Please design the horizontal top of a driverless truck's wrap-round bumper. It joins the upright bumper band to the truck and carries the rear safety scanner, which must keep its aim. 150 a year.

x forward, y sideways, z up from the floor; all is symmetrical about y = 0 unless stated.
- Band, top edge z = 230. Outer face: sides y = ±694 to x = 955, tail arc R1,250 with its apex at x = −346, lines leaning 20°, corners R340.
- Truck: leg plates at y = ±631 back to x = −8, then the skirt at y = ±619 with corners R139 and a tail arc R2,694, apex x = −199.
- Brackets, tops at z = 230, M8 threads: (150, 400, 650, 850; ±661) and (−212; ±303).
- Scanner, 1.2 kg, hangs below: four M5 threads on a 60 square about (−272, 0).
- Three cable clips with M6 × 8 screws: (−234, 200), (−226, −200), (−204, −480).

Housings begin at x = 958. The bumper comes off for service.

The scanner's aim and the band's shape both depend on this plate, so it is one piece without joints: a flat U of 6 mm S235, laser-cut. The holes are drilled in a jig.

Its outer edge follows the band's outer face, so the band is welded under it and takes its form from the plate. The inner edge stays 4 mm off the leg plates and the skirt, so that the bumper can slide on and off. The truck's 1,262 mm, being welded, can vary by about 3 mm, and a gap of 1 mm each side would leave only 2 mm for that. The deck is 1,270 mm wide inside, so the widest truck still has 5 mm to spare. This leaves side arms 59 mm wide, with the bracket holes near their middle, and 143 mm at the tail for the 102 mm wide scanner.

The scanner's four holes are 5.5 mm, plain clearance. That would not suit the brackets: plain 9 mm holes give their M8 screws 0.5 mm each way, and each side of the welded truck can stand about 1.5 mm out of place. The ten bracket holes are therefore 12 mm, which gives 2 mm each way, with 24 mm washers under the screw heads to bridge them. The three clip holes are threaded M6 directly in the plate: 6 mm gives six turns, enough for a cable clip, and saves loose nuts on top of the deck.

The model, in CadQuery:

```python
"""Bumper deck."""

import math
import cadquery as cq

SIDES = (-1, 1)  # near, far
CLEAR = {3: 3.4, 4: 4.5, 5: 5.5, 6: 6.6, 8: 9, 10: 11, 12: 13.5, 14: 15.5, 16: 17.5, 20: 22}  # ISO 273
HALF, TAIL_X, TAIL_R, TAIL_ANGLE, CORNER_R = 625, -205, 2700, 10, 145  # the body in plan
WALL_T = 6
LINING = HALF - WALL_T
POST_X = -8
LEG_T = 12
LEG_OUT = LINING + LEG_T
REAR_SCANNER = (-272, 0)
SCANNER_HOLES = [(u, v) for u in (-30, 30) for v in (-30, 30)]
BUMPER_X = -366
BUMPER_HALF = 714
BUMPER_END = 955
BUMPER_TOP = 236
EDGE_T = 20
BUMPER_R, BUMPER_ANGLE, BUMPER_CORNER = 1250, 20, 340
BUMPER_DECK_T = 6
BRACKET_HOLE = 30
DECK_GAP, DECK_HOLE = 4, 12  # room for the welded truck's tolerance: round the inner edge, and for the brackets' M8 screws under 24 mm washers
BRACKET_X = (150, 400, 650, 850)
BRACKET_ROUND = 300
CLIPS = [(-234, 200), (-226, -200), (-204, -480)]  # places of the cable clips' screws
CLIP_HOLE = 6


def moved(spots, to):
    return [(u + to[0], v + to[1]) for u, v in spots]


def plate(half, tail_x, tail_r, angle, corner_r):
    """A plate with a rounded tail, open toward the front at BUMPER_END."""
    lean = math.radians(angle)
    c, s = math.cos(lean), math.sin(lean)
    tail = (tail_x + tail_r * (1 - c), tail_r * s)  # where the tail's arc ends
    side_x = tail_x + tail_r - (tail_r - corner_r - s * (half - corner_r)) / c  # where the straight side ends
    corner = (side_x - corner_r * c, half - corner_r * (1 - s))
    return (
        cq.Workplane("XY", origin=(0, 0, BUMPER_TOP - BUMPER_DECK_T))
        .moveTo(BUMPER_END, half)
        .lineTo(side_x, half)
        .tangentArcPoint(corner, relative=False)
        .lineTo(*tail)
        .tangentArcPoint((tail[0], -tail[1]), relative=False)
        .lineTo(corner[0], -corner[1])
        .tangentArcPoint((side_x, -half), relative=False)
        .lineTo(BUMPER_END, -half)
        .close()
        .extrude(BUMPER_DECK_T)
    )


def bracket_holes():
    """The holes for the bumper's brackets, along the legs and round the tail."""
    turn = BRACKET_ROUND / (TAIL_R - WALL_T)
    r = TAIL_R - WALL_T + BRACKET_HOLE
    tail = [(TAIL_X + TAIL_R - r * math.cos(turn), s * r * math.sin(turn)) for s in SIDES]
    return [(x, s * (LEG_OUT + BRACKET_HOLE)) for s in SIDES for x in BRACKET_X] + tail


step, inset = POST_X - DECK_GAP, WALL_T - DECK_GAP
body = plate(HALF - inset, TAIL_X + inset, TAIL_R - inset, TAIL_ANGLE, CORNER_R - inset)
legs = (
    cq.Workplane("XY", origin=(step, 0, BUMPER_TOP - BUMPER_DECK_T))
    .box(BUMPER_END - step, 2 * (LEG_OUT + DECK_GAP), BUMPER_DECK_T, centered=(False, True, False))
)

deck = (
    plate(BUMPER_HALF - EDGE_T, BUMPER_X + EDGE_T, BUMPER_R, BUMPER_ANGLE, BUMPER_CORNER)
    .cut(body.union(legs))
)
for spots, d in (
    (bracket_holes(), DECK_HOLE),
    (moved(SCANNER_HOLES, REAR_SCANNER), CLEAR[5]),
    (CLIPS, CLIP_HOLE),
):
    deck = deck.faces(">Z").workplane(origin=(0, 0, BUMPER_TOP)).pushPoints(spots).hole(d)

result = deck
```
